- Sits at the foot of a sprung plunger that rises 8 mm when a mower's shell is lifted, and carries the magnet that reports it.
- Datum: the plunger's foot, z 0, on its axis; z up, mm.
- Plunger: 12 across. An M6 screw comes up through it from below; its steel head is 10 across and 4 high.
- Magnet: 10 x 2. The switch below has its face at z −13 and needs a gap of 5 at rest.
- Compression spring round the plunger's guide: 18.5 inside, 20.5 outside; it presses down on this part.
- End of lift: this part meets the guide's end, a ring 12 to 16.6 across. Worst pull 120 N.
- Inside a dry housing. 32,000 a year.

Stacking settles the height. A 2 mm flange, the 4 mm screw head and the 2 mm magnet put the magnet's face at z −8, just the 5 mm from the switch. One pocket, 10.2 mm across and 6 mm deep, takes both head and magnet. The magnet pulls itself onto the steel head, so the glue only keeps it there.

The flange is 22 mm across, which supports the whole 20.5 mm spring. At the end of lift the guide pushes on it outside the screw head, about 2.2 mm from the head's edge. Taken as a plain plate, 120 N bends it to some 13 MPa, and the pocket's 2 mm wall stiffens it further. Moulded PA6-GF30 carries that easily and doesn't creep away under the screw as a soft plastic would. The mould parts in the flange and needs no slides.

CAD program (FreeCAD, mm):

```python
"""Magnet holder."""

import FreeCAD as App
import Part
from FreeCAD import Vector

LIFT_MAGNET = (10, 2)
HOLDER_FLANGE = (22, 2)
BOLT_HEAD = 4


def turned(profile):
    """A profile (r, z) revolved about z."""
    points = [Vector(r, 0, z) for r, z in profile]
    face = Part.Face(Part.makePolygon(points + points[:1]))
    return face.revolve(Vector(0, 0, 0), Vector(0, 0, 1), 360)


def pilot(mouth, d, depth):
    """A cored hole with a lead-in at its mouth."""
    hole = turned([(0, -0.5), (d / 2 + 0.9, -0.5), (d / 2, 0.4), (d / 2, depth), (0, depth)])
    return hole.translated(Vector(*mouth))


def make_magnet_holder():
    """Seats the lift spring, and holds a magnet against the steel head of the screw that clamps it."""
    (flange, thick), (magnet, height) = HOLDER_FLANGE, LIFT_MAGNET
    r, mouth = magnet / 2 + 0.1, -thick - BOLT_HEAD - height
    holder = turned([(3.2, 0), (flange / 2, 0), (flange / 2, -thick), (r + 2.1, -thick), (r + 1.9, mouth), (3.2, mouth)])
    return holder.cut(pilot((0, 0, mouth), 2 * r, BOLT_HEAD + height))


result = make_magnet_holder()
Part.show(result)
```
